- Fixed foot on which a motor's cable connector turns by hand, at least 270 degrees. Heights are from the motor's flat pad, radii from the swivel axis.
- Pad: four M3 threads in a 22.6 mm square, for low-head screws DIN 7984 M3 × 10, whose heads are 2 mm high; a 23 × 1.5 mm O-ring seals against it.
- Connector's neck: 17.95 mm across, passes right through, with its own O-ring at 3.4 to 5.4 mm. Its collar, 23 mm across, rests at 7 mm.
- A snap ring on the neck has its upper face at 1.3 mm. On it lies a disc spring, 22.6 mm across, which gives 700 N when 0.9 mm high and must pull the collar down.
- A lug on the connector sweeps from 10.7 to 13.8 mm radius, 20 degrees wide, with its underside at 7.9 mm. Travel must end against it, with 6 Nm.
- Splash protection to IP65; 20,000 a year.

This small block needs a smooth running bore and a strong lug. Zinc die casting gives the outline, lug and screw holes ready made; only the bore and its steps are turned, from below.

The block is 28 mm square and 7 mm high. Its 18 mm bore guides the neck with 0.05 mm play. From below, a 23 mm room takes ring and spring and ends in a ledge at 2.2 mm, which leaves the 0.9 mm that the spring needs for 700 N. A step 1.2 mm deep squeezes the lower O-ring by 0.3 mm.

The stop is 2 mm thick and 22 degrees wide and rises to 10.4 mm, so it overlaps the connector's lug by 2.5 mm. That leaves 318 degrees of travel. At 6 Nm it takes 465 N, about 120 MPa at its root.

The screws sit in corner recesses at 5.2 mm, which keeps their low heads, up to 7.2 mm, 0.7 mm below the sweeping lug. An ordinary M3 cap screw, with its 3 mm head, would reach 8.2 mm and block it.

The model, in OpenSCAD:

```openscad
// Connector base.

$fn = 96;

LEAD = 0.5;
SEAM = 0.3;
DRAFT = 1;
M3 = [3, 0.5, 3.4];
CORD = 1.5;
GROOVE_H = 1.2;
BASE = 28;
BASE_H = 7;
BASE_R = 3;
BASE_EDGE = 1;
BASE_SCREWS = 22.6;
BASE_SEAT = 5.2;
RECESS_D = 6.2;
STOP_R = [11.9, 13.9];
STOP_H = 3.4;
BASE_STOP = [142, 164];
BLEND_R = [11.6, 12.8];  // the rim that blends the base into the connector's collar
BLEND_H = 0.4;
NECK_D = 18;
NECK_CLIP = [17, 1, 1.1];
NECK_CLIP_AT = 0.3;
CLIP_ROOM_D = 23;
SWIVEL_SPRING = [18.2, 22.6, 0.8, 1.15];  // disc spring: bore, outside, thickness, free height
SWIVEL_LIFT = 0.1;  // its travel to flat
LEDGE_AT = NECK_CLIP_AT + NECK_CLIP[1] + SWIVEL_SPRING[2] + SWIVEL_LIFT;
BASE_RING_D = 23;
SLOPE = tan(DRAFT);
eps = 0.01;

function arc(centre, r, from, to, steps = 16) =
    [for (i = [0 : steps]) let (a = from + (to - from) * i / steps) centre + r * [cos(a), sin(a)]];

module grid(pitch) {
    for (x = [-1, 1], y = [-1, 1])
        translate([x * pitch / 2, y * pitch / 2, 0]) children();
}

// Drafted block with a rounded top edge
module block() {
    edge_z = BASE_H - BASE_EDGE;
    edge_x = BASE_R - edge_z * SLOPE - BASE_EDGE / cos(DRAFT);
    hull()
        grid(BASE - 2 * BASE_R)
            rotate_extrude()
                polygon(concat(
                    [[0, 0], [BASE_R, 0]],
                    arc([edge_x, edge_z], BASE_EDGE, DRAFT, 90),
                    [[0, BASE_H]]
                ));
}

module rim() {
    inner = BLEND_R[0];
    outer = BLEND_R[1];
    r = 1.5 * BLEND_H;
    k = sqrt((r * r - BLEND_H * BLEND_H / 2) / 2);
    half = asin(BLEND_H / sqrt(2) / r);
    rotate_extrude()
        polygon(concat(
            [[outer, BASE_H - eps], [inner, BASE_H - eps], [inner, BASE_H], [inner + SLOPE, BASE_H + BLEND_H]],
            arc([outer - BLEND_H / 2 + k, BASE_H + BLEND_H / 2 + k], r, 225 - half, 225 + half)
        ));
}

// Sector of a ring, drafted on all sides
module stop() {
    h = STOP_H + BASE_EDGE;
    translate([0, 0, BASE_H - BASE_EDGE])
        intersection() {
            rotate_extrude()
                polygon([
                    [STOP_R[0], 0], [STOP_R[1], 0],
                    [STOP_R[1] - h * SLOPE, h], [STOP_R[0] + h * SLOPE, h]
                ]);
            rotate([0, 0, BASE_STOP[0]]) rotate([-DRAFT, 0, 0]) cube(BASE);
            rotate([0, 0, BASE_STOP[1]]) mirror([0, 1, 0]) rotate([-DRAFT, 0, 0]) cube(BASE);
        }
}

module recess() {
    r = RECESS_D / 2;
    translate([0, 0, BASE_SEAT])
        hull()
            grid(2 * RECESS_D - 2 * r)
                cylinder(h = BASE_H, r1 = r, r2 = r + BASE_H * tan(2 * DRAFT));
}

module base_skin() {
    difference() {
        union() {
            block();
            rim();
            stop();
        }
        grid(BASE_SCREWS + RECESS_D) recess();
        grid(BASE_SCREWS)
            translate([0, 0, -eps])
                cylinder(h = BASE_SEAT + 2 * eps, r1 = M3[2] / 2 - 0.05, r2 = M3[2] / 2 + 0.15);
    }
}

// Turned from below: the step for the O-ring, the room for the neck's ring and spring, and the bore in which the neck turns.
module base_bore() {
    step = BASE_RING_D / 2 + CORD;
    room = CLIP_ROOM_D / 2;
    bore = NECK_D / 2;
    rotate_extrude()
        polygon([
            [0, -eps], [step, -eps], [step, GROOVE_H],
            [room, GROOVE_H], [room, LEDGE_AT],
            [bore, LEDGE_AT], [bore, BASE_H - LEAD],
            [bore + SEAM, BASE_H], [bore + SEAM, BASE_H + eps], [0, BASE_H + eps]
        ]);
}

difference() {
    base_skin();
    base_bore();
}
```
